A tank's filler cap hangs on a rubber strap when it is off. The strap's lower end needs an anchor on the tank's neck.

Measure from the flat platform at the neck's foot. The neck is HDPE, 100 mm across and smooth up to 13 mm, with a 2 mm fillet where it leaves the platform. From 13 mm upward the cap's skirt turns, 109 mm across.

The strap ends in a barrel lying on its side: 5.2 mm long, 8.4 mm across, with a hole for an M3 bolt. Its axis must be 59 mm from the neck's centre and 7.5 mm up, square to the radius.

The anchor must not slide round as the cap swings, and it has to go on over the neck's top without harming the tank. Only the cap's weight and a careless tug load it. It sits in pesticide and sun. One per tank; 2,000 tanks a year.

Drilling or welding the tank for so small a load isn't worth the risk of a leak, so I use an open clamp ring and let the strap's own bolt tighten it.

The ring is 100 mm inside with a 3 mm wall, and runs from 2.5 to 12.5 mm up. That clears the fillet below and the turning cap above. At the front it is split by a 6 mm gap between two lugs, each 4 mm thick, with a 3.2 mm hole 59 mm from the centre. The strap's 5.2 mm barrel goes between them. Tightening the M3 bolt closes the gap by 0.8 mm before the lugs meet the barrel, which takes about 0.25 mm off the ring's diameter: enough to grip. The barrel is rubber, so it doesn't stop the bolt there. Pulled harder, the lugs bend the ring before the neck is harmed. The bolt pulls 7.5 mm outside the middle of the ring's wall, so 60 N puts 60 × 7.5 / (10 × 3² / 6) = 30 MPa into the wall, about where polypropylene yields, but presses on the neck with only 60 / (50 × 10) = 0.12 MPa. So tighten the bolt only until the ring no longer turns by hand, and let a lock nut hold it there.

Polypropylene is springy and stands the chemicals. Plain, it turns brittle in the sun, so it is moulded black, with about 2% of carbon black. The mould parts at half height, with bore and outside drafted both ways from there. A slide on each side forms the bolt hole and a 26 × 3 mm slot in the ring's flank.

The part in build123d (millimetres):

```python
"""Neck ring."""

import math
from functools import cache
from build123d import *

DRAFT = 1
M3_CLEAR = 3.2
NECK_D = 100
RING_Z, RING_H, RING_WALL, RING_BOLT_Y, LUG_GAP, RING_LUG = 2.5, 10, 3, 59, 6, 4


def tan(a):
    return math.tan(math.radians(a))


def outline(points, radius=0, plane=Plane.XY):
    with BuildSketch(plane) as sketch:
        area = sum(a[0] * b[1] - a[1] * b[0] for a, b in zip(points, [*points[1:], points[0]]))
        Polygon(*(points if area > 0 else points[::-1]), align=None)
        if radius:
            fillet(sketch.vertices(), radius)
    return sketch.sketch


def drafted(points, z0, z1, radius=0, lean=DRAFT):
    with BuildPart() as prism:
        extrude(outline(points, radius, Plane.XY.offset(z0)), abs(z1 - z0), dir=(0, 0, math.copysign(1, z1 - z0)), taper=lean)
    return prism.part


def boss(at, d, z0, z1, lean=DRAFT):
    """A round boss or a core pin, d across at z0."""
    return Solid.make_cone(d / 2, d / 2 - abs(z1 - z0) * tan(lean), abs(z1 - z0), Plane((*at, z0), z_dir=(0, 0, z1 - z0)))


def rectangle(w, h, at=(0, 0)):
    return [(at[0] + sx * w / 2, at[1] + sy * h / 2) for sx, sy in ((-1, -1), (1, -1), (1, 1), (-1, 1))]


RING_BOLT_Z = RING_Z + RING_H / 2
RING_SLOT = (26, 3)


def ring_holes(reach=0):
    with BuildPart() as holes:
        for s in (-1, 1):
            with BuildSketch(Plane((s * (NECK_D / 2 - 4), 0, RING_BOLT_Z), (0, s, 0), (s, 0, 0))):
                SlotOverall(*RING_SLOT)
            extrude(amount=8 + reach, taper=-0.6)
            with BuildSketch(Plane((s * (LUG_GAP / 2 - 1), -RING_BOLT_Y, RING_BOLT_Z), (0, s, 0), (s, 0, 0))):
                Circle(M3_CLEAR / 2)
            extrude(amount=RING_LUG + 2 + 6 * reach)
    return holes.part


@cache
def make_neck_ring():
    with BuildPart() as ring:
        for z in (RING_Z, RING_Z + RING_H):
            add(boss((0, 0), NECK_D + 2 * RING_WALL, RING_BOLT_Z, z))
            add(drafted(rectangle(LUG_GAP + 2 * RING_LUG, 20, (0, 5.5 - RING_BOLT_Y)), RING_BOLT_Z, z, 1, 0.6))
        for z in (RING_Z, RING_Z + RING_H):
            add([boss((0, 0), NECK_D, RING_BOLT_Z, z, -0.6), drafted(rectangle(LUG_GAP, 30, (0, -RING_BOLT_Y)), RING_BOLT_Z, z, lean=-0.6)], mode=Mode.SUBTRACT)
        add(ring_holes(), mode=Mode.SUBTRACT)
    return ring.part


result = make_neck_ring()
```
